One contact has to serve two battery bays in a toy set: two pieces touch AA cells in the toy, and two touch the 9 V block in its handset. That makes 400,000 a year.

Measure from the cell's axis, and from the back face of the slot that holds the contact. The slot is 0.4 mm deep and 11.1 mm wide, open at one end, and closed 7.5 mm beyond the axis. A slit 3 x 1 mm goes on from there through the bay's wall, which ends 9.4 mm from the axis in the toy and 10.7 mm in the handset. A 1.1 mm insulated wire is soldered on outside. One handset slot opens toward the battery by only 6.6 mm.

AA cells run from 49.2 to 50.5 mm. With an equal contact opposite, the cell's end lies 4.0 to 3.35 mm from the slot's back. Contact force should be 2 N or more and must survive many battery changes. The piece must stay in its slot when the cells are out.

The spring has to work within 4 mm of depth, so a coil is out. A leaf folded back over its own plate fits, and one stamped strip makes plate, spring and solder tag. The material is 301 spring steel, 0.25 mm thick, and nickel-plated, since the bare stainless steel does not take solder with ordinary flux.

The leaf is 6 mm wide, to pass the 6.6 mm opening. It stands about 3.6 mm high with a cell in place and springs to about 5.1 mm when free. Leaf and fold together give about 4.6 N per millimetre, so it should press with roughly 5 N on the shortest cell, which bends it by 1.1 mm, and 8 N on the longest, which bends it by 1.75 mm. At 8 N the fold sees 8 x 7.7 / 0.0625 = 990 MPa. Spring-hard 301 with a tensile strength of at least 1,500 MPa takes that; full-hard strip may yield from 965 MPa, and soft strip would stay bent.

The plate is 11 mm wide. Barbs of 0.25 mm on its edges bite into the slot and hold it without cells. Its shoulders stop on the closed end. From there a tag 2.6 mm wide runs 7 mm on, to 14.5 mm from the axis, which leaves almost 4 mm to solder on even in the handset.

The part in build123d (millimetres):

```python
"""Single contact."""

import math
from functools import cache
from build123d import *

CONTACT_T = 0.25
CONTACT_W = 11.0
TAG_W = 2.6
TAG_L = 7.0
BARB = 0.25
SHOULDER = 5.4
SINGLE_SEAT = 7.5
LEAF_W, LEAF_ROOT, LEAF_R, LEAF_RUNS = 6.0, 5.9, 1.0, ((90.0, 0.25), (82.5, 6.6), (62.5, 2.9))  # (bend, straight)


def contact(outline, leaves):
    """A plate with a leaf folded back over it for each cell; a leaf is the x and y of its cell, and the way to its fold."""
    with BuildSketch(Plane.XZ) as leaf:
        with BuildLine():
            run = Line((SHOULDER - 1, CONTACT_T / 2), (LEAF_ROOT, CONTACT_T / 2))
            for angle, straight in LEAF_RUNS:
                bend = JernArc(run @ 1, run % 1, LEAF_R + CONTACT_T / 2, angle)
                run = Line(bend @ 1, bend @ 1 + (bend % 1) * straight)
        trace(line_width=CONTACT_T)
    with BuildPart() as part:
        with BuildSketch():
            Polygon(*outline, align=None)
        extrude(amount=CONTACT_T, dir=(0, 0, 1))
        for x, y, way in leaves:
            extrude(leaf.sketch.moved(Pos(x, y) * Rot(0, 0, 90 - 90 * way)), LEAF_W / 2, both=True)
    return part.part


def plate_end(x, half, barbed):
    """Half the outline of a plate's end at x, from its edge inward."""
    way = math.copysign(1, x)
    barb = [(x - 2.7 * way, half), (x - 2.5 * way, half + BARB), (x - way, half)] if barbed else []
    return [*barb, (x - 0.6 * way, half), (x, half - 0.6)]


def symmetric(half):
    return half + [(x, -y) for x, y in reversed(half)]


TAG_END = -SINGLE_SEAT - TAG_L
SINGLE = (symmetric(plate_end(SHOULDER, CONTACT_W / 2, False)[::-1] + plate_end(-SINGLE_SEAT, CONTACT_W / 2, True)
                    + [(-SINGLE_SEAT, TAG_W / 2)] + plate_end(TAG_END, TAG_W / 2, False)), [(0, 0, 1)])


@cache
def make_single_contact():
    return contact(*SINGLE)


result = make_single_contact()
```
